Design the catch that a refrigerator door's cam lock turns behind. Distances are to the left of the lock's axis and forward of the cabinet's front face.

The lock's tongue is 2 mm thick and 10 mm wide at its end, and reaches 17 mm from the axis. Its front face lies 7.5 mm forward. It turns a quarter turn, from upright to pointing left. The door may sit up to 2.5 mm further out than drawn, and the tongue must still enter.

Two M5 button-head screws, heads 9.5 mm across, go into tapped steel behind the front at 27 and 39 mm left, level with the lock. A plastic cover's inner face is 11.5 mm forward. Its opening for the tongue spans the axis and ends 9 mm left.

A pull on the locked door puts 210 N on the catch, directed forward. It is indoors and dry. 12,000 a year.

The catch needs a base, a web and a lip, all with one section, so it is an extrusion sawn to 20 mm lengths and drilled twice. 6061-T6 gives the strength without a coating.

The base is 5 mm thick. The web's outer face is 22 mm from the lock's axis, just clear of the nearer screw head. The lip's front is 11.2 mm forward, 0.3 mm behind the cover. It ends 9.5 mm from the axis, so the tongue overlaps it by 7.5 mm with a gap of 1.2 mm.

The lip's last 3.5 mm are bevelled. Its edge then lies 10.2 mm forward, and a tongue 2.5 mm too far out still slides in.

Web and lip are 2.5 mm thick. If only the 10 mm under the tongue works, the web sees 210 × 7.75 / 10.4 plus 8 MPa of tension, about 165 MPa. The alloy yields at about 240.

CAD program (build123d, mm):

```python
"""Keeper. The lock's tongue turns in behind its bevelled lip. It is screwed to the tapped steel behind the cabinet's front, which is y = 0. Forward is -y, left is -x, and the lock's axis is at x = -209, z = 10"""

from build123d import *

WALL = 2
FASCIA_Y = -13.5
KEEPER_XS = (-218, -189)
KEEPER_BASE, KEEPER_T, KEEPER_H, KEEPER_WEB, KEEPER_Y = 5, 2.5, 20, -228.5, FASCIA_Y + WALL + 0.3
UPPER_XS = (236, 248, 283)


def poly(points, r=0, grow=0):
    """A sketch from its corners; a third number is that corner's radius."""
    if sum(a[0] * b[1] - a[1] * b[0] for a, b in zip(points, points[1:] + points[:1])) < 0:
        points = points[::-1]
    with BuildSketch() as sketch:
        Polygon(*[p[:2] for p in points], align=None)
        for u, v, *own in points:
            if radius := own[0] if own else r:
                fillet(sketch.vertices().sort_by_distance((u, v, 0))[0], radius)
        if grow:
            offset(amount=grow, kind=Kind.INTERSECTION)
    return sketch.face()


def discs(d, places=((0, 0),)):
    return [Pos(u, v) * Face(Wire.make_circle(d / 2)) for u, v in places]


def prisms(axis, start, end, sketches, draft=0, r=0):
    """Sketches in the other two axes, extruded from start to end and narrowing by the draft; r rounds the end."""
    plane = {"x": Plane.YZ.offset(start), "y": Plane.XZ.offset(-start), "z": Plane.XY.offset(start)}[axis]
    run = (0, 0, abs(end - start))
    faces = sketches if isinstance(sketches, list) else [sketches]
    solids = [Solid.extrude_taper(f, run, draft) if draft else Solid.extrude(f, run) for f in faces]
    if r:
        solids = [s.fillet(r, s.faces().sort_by(Axis.Z)[-1].edges()) for s in solids]
    return [plane.location * (s if (end > start) != (axis == "y") else s.mirror(Plane.XY)) for s in solids]


def pad(*extrusion):
    add(prisms(*extrusion))


def cut(*extrusion):
    add(prisms(*extrusion), mode=Mode.SUBTRACT)


KEEPER_OUTLINE = [(-UPPER_XS[1] - 7, 0), (-UPPER_XS[1] - 7, -KEEPER_BASE), (KEEPER_WEB - KEEPER_T, -KEEPER_BASE), (KEEPER_WEB - KEEPER_T, KEEPER_Y),
                  (KEEPER_XS[0] - 0.5, KEEPER_Y), (KEEPER_XS[0] - 0.5, KEEPER_Y + 1), (KEEPER_XS[0] - 4, KEEPER_Y + KEEPER_T),
                  (KEEPER_WEB, KEEPER_Y + KEEPER_T), (KEEPER_WEB, 0)]

with BuildPart() as part:
    pad("z", 0, KEEPER_H, poly(KEEPER_OUTLINE))
    cut("y", -KEEPER_BASE, 0, discs(5.5, [(-x, KEEPER_H / 2) for x in UPPER_XS[:2]]))

result = part.part
```
